This wall closes the left side of a carrier's deck box, 100 a year, and passes 9 kN from two fork tubes into the deck when a truck lifts the empty machine. With x forward from the deck's middle and z above ground, the tubes (180 x 80 mm) cross it at x 443 and -388, z 778; the floor's underside is at z 742 to x 932 and rises to z 850 at x 1192; a rim tube covers z 975 to 1055 outside up to x 1120, and the rear edge slopes from x -553, z 840 to x -688, z 975. Outside hang two lamps (x 1039, z 877 and x -575, z 909, each on two M4 screws 84 mm apart, upright at the first and along the sloping edge at the second), a canister (screws at x -211 and 183, z 912), a socket (x 301, z 918, with an M5 screw 45 mm above and below) and two hydraulic couplers (x 383 and 445, z 940), and a pump behind x 775 to 925 must be reachable.

A flat piece suits the job: 6 mm S355, laser-cut with every opening in one pass, 1880 mm long and 321 high. The thickness also gives the M6 holes for canister and cover a thread of one diameter.

The fork tubes sit in notches that are open below, 1.5 mm wider than the tube on each side, with 6 mm corners. The wall is set against tubes that are already welded in, and a cold-formed tube of 180 mm may measure 0.8% more, 181.4 mm. With only 0.2 mm a side, the notch would be 180.4 mm wide, 1 mm too narrow for such a tube. At 183 mm it leaves the widest tube 0.8 mm a side, and the weld bridges the gap. Above each notch 237 mm of plate remains, less a 20.5 mm coupler hole at the front one. In shear, 9 kN / (216.5 x 6) is about 7 MPa.

The upper part runs on behind the rim tube to its top, which gives the tube a tall face to be welded to. A 150 x 150 mm window with 12 mm corners opens the way to the pump, with four threaded holes round it for a cover. The lamps get two small screw holes and a 12 mm cable hole each, the socket and couplers 20.5 mm holes.

The part in CadQuery (millimetres):

```python
"""Left wall, drawn lying flat: x runs forward from the deck's middle, y is the height above ground (z in the brief), and the thickness lies half to each side of z = 0."""

import math
import cadquery as cq

DECK_L = 2400
RIM = 80
RIM_TOP = 1055
RIM_Z0 = RIM_TOP - RIM
RIM_X = DECK_L / 2 - RIM
WALL_T = 6
END_WALL_X = 1192
FLOOR_Z = 742
NOSE_KNEE, NOSE_Z, STEP_X, STEP_Z = 932, 850, -553, 840
FORK_X = (443, -388)
FORK_W = 180
FORK_H = 80
FORK_T = 6
FORK_Z = 778
FORK_TOP = FORK_Z + FORK_H / 2
FORK_GAP = 1.5  # a side; a cold-formed tube may be 0.8% wider than its nominal size
LAMPS, LAMP_PITCH = ((1039, 877, 90), (-575, 909, -45)), 84  # x, z, lean
SIDE_COVER_SCREWS = [(x, z) for x in (752, 950) for z in (803, 903)]
CANISTER = (-25, 912)
CANISTER_SCREWS = ((208, 0), (-186, 0))
SOCKET, SOCKET_PITCH, COUPLERS = (301, 918), 90, ((445, 940), (383, 940))


def polar(r, degrees):
    return r * math.cos(math.radians(degrees)), r * math.sin(math.radians(degrees))


def corners(dx, dy, x=0, y=0):
    """A screw pattern: four places, or two if one pitch is 0."""
    return sorted({(x + i * dx / 2, y + j * dy / 2) for i in (1, -1) for j in (1, -1)})


def window(x0, x1, y0, y1, r):
    return (
        cq.Workplane("XY")
        .box(x1 - x0, y1 - y0, 2 * WALL_T)
        .edges("|Z")
        .fillet(r)
        .translate(((x0 + x1) / 2, (y0 + y1) / 2, 0))
    )


def lamp_screws(x, z, lean):
    return [(x + dx, z + dz) for dx, dz in (polar(s * LAMP_PITCH / 2, lean) for s in (1, -1))]


def side_wall():
    back = STEP_X - (RIM_Z0 - STEP_Z)
    wall = (
        cq.Workplane("XY", origin=(0, 0, WALL_T / 2))
        .polyline([
            (STEP_X, FLOOR_Z - 8),
            (STEP_X + 20, FLOOR_Z),
            (NOSE_KNEE, FLOOR_Z),
            (END_WALL_X, NOSE_Z),
            (END_WALL_X, RIM_Z0),
            (RIM_X, RIM_Z0),
            (RIM_X, RIM_TOP),
            (back, RIM_TOP),
            (back, RIM_Z0),
            (STEP_X, STEP_Z),
        ])
        .close()
        .extrude(-WALL_T)
    )
    for x in FORK_X:
        wall = wall.cut(window(x - FORK_W / 2 - FORK_GAP, x + FORK_W / 2 + FORK_GAP, 600, FORK_TOP, FORK_T))
    for lamp in LAMPS:
        wall = wall.pushPoints(lamp_screws(*lamp)).hole(4)
        wall = wall.pushPoints([lamp[:2]]).hole(12)
    return wall


def make_left_wall():
    return (
        side_wall()
        .cut(window(775, 925, 795, 945, 12))  # way to the power pack
        .pushPoints(SIDE_COVER_SCREWS + [(CANISTER[0] + x, CANISTER[1] - z) for x, z in CANISTER_SCREWS])
        .hole(6)
        .pushPoints(corners(0, SOCKET_PITCH, *SOCKET))
        .hole(5)
        .pushPoints([SOCKET, *COUPLERS])
        .hole(20.5)
    )


result = make_left_wall()
```
